Please design the stiff inner tube of a mecanum wheel's roller. A soft tread, 39 mm long, is moulded straight onto its outside. It is 19 mm across in the middle and 14.2 at the ends.

A plain bush is pressed into each end. Its body is 6.6 mm in diameter and 4.7 long, and its head stands 1.7 out. The roller turns on a fixed 3 mm pin that runs right through. The fixed faces at the two ends are 45.6 mm apart, and the roller must keep at least 0.3 mm of end play in ordinary room air.

At worst 60 N presses on the tread, anywhere along it. There are 36 in each robot, so we need 108,000 a year, and the tool can't have slides.

The tread's heat and pressure fall on this part, and then the press fits do, so I mould it in nylon, PA6. Nylon takes up water, though, and this length grows by about 0.3 mm in room air. I make it 41.5 long. With two bush heads that is 44.9, or 0.7 of end play when dry and 0.4 after swelling.

The mould parts round the middle. The outside tapers from 12.0 there to 11.5 at the ends, and pins from both ends form the bore. The last 5 mm at each end is straight, 6.5 across, so a bush gets 0.1 of press over nearly its full length. A 0.3 chamfer leads it in. Between the seats the bore narrows to 6.1 for draft, still well clear of the pin.

The wall comes out between 2.5 and 3 mm, even enough to cool without sinking. The core shows 1.25 mm beyond the tread at each end, which gives the second mould somewhere to seal.

The model, in build123d:

```python
"""Roller core."""

from math import radians, tan
from build123d import *

LEAD_IN = 0.3
CORE_D, CORE_LENGTH = 11.5, 41.5
CORE_BORE, CORE_SEAT = 6.5, 5
DRAFT = 0.7


def slope(angle):
    return tan(radians(angle))


def core_radius(along):
    """The core is drafted from its middle to each end."""
    return CORE_D / 2 + (CORE_LENGTH / 2 - along) * slope(DRAFT)


end, bore = CORE_LENGTH / 2, CORE_BORE / 2
with BuildPart() as core:
    with BuildSketch(Plane.XZ):
        Polygon((bore - (end - CORE_SEAT) * slope(DRAFT), 0), (core_radius(0), 0), (core_radius(end), end),
                (bore + LEAD_IN, end), (bore, end - LEAD_IN), (bore, end - CORE_SEAT), align=None)
        mirror(about=Plane.XZ)
    revolve(axis=Axis.Z)

result = core.part
```
